Behind the rear wall of our robot's base sit a fanless 12 W computer, a control board and the plugs for the display. Staff need to get at them with a screwdriver, and their heat has to leave. Please design the closure.

Measure from the middle of the opening. The opening is 184 mm wide and 96 mm high with 8 mm corners, in a flat wall of 1.21 mm steel. M4 nuts are fixed in the wall at 100 mm to each side, 36 mm above and below. The closure lies on the outside. The wall is flat for 330 mm across, and has 63 mm free below the middle and 65 mm above.

People may push on it with 50 N. Disinfectant mist drifts about the robot. 800 a year.

A flat plate over the opening does the job, so there is nothing to bend or hinge. It is laser-cut from 1.9 mm DC01, 216 × 116 mm, and laps the opening by 16 mm at the sides, where the screws are, and by 10 mm above and below.

With 50 N in the middle and 200 mm between the screws, the bending moment is 2,500 N mm. Over 116 × 1.9² / 6 = 70 mm³ that is 36 MPa, so the edges need no fold.

Twelve slots of 44 × 4 mm, in two columns, open about 2,070 mm² for warm air. They lie wholly inside the opening, and 4 mm is too narrow for a finger.

Corners have a 6 mm radius. The plate is tumbled to round the cut edges, so that powder coat covers them against the mist.

CAD program (OpenSCAD, mm):

```openscad
// Service door.

$fn = 96;

sides = [-1, 1];

shelf_t = 1.9;
clear_m4 = 4.5;
vent_size = [44, 4];
vent_count = 6;
vent_pitch = 10;
vent_x = 60;
door_size = [216, 116];
door_r = 6;
door_screws = [for (j = sides, i = sides) [i * 100, j * 36]];
door_vents = [
    for (k = [0 : vent_count - 1], i = sides)
        [i * vent_x, (k - (vent_count - 1) / 2) * vent_pitch]
];

module rounded_rectangle(size, r) {
    offset(r = r)
        square([size[0] - 2 * r, size[1] - 2 * r], center = true);
}

module slot(size) {
    hull()
        for (i = sides)
            translate([i * (size[0] - size[1]) / 2, 0])
                circle(d = size[1]);
}

linear_extrude(height = shelf_t)
    difference() {
        rounded_rectangle(door_size, door_r);

        for (p = door_screws)
            translate(p)
                circle(d = clear_m4);

        for (p = door_vents)
            translate(p)
                slot(vent_size);
    }
```
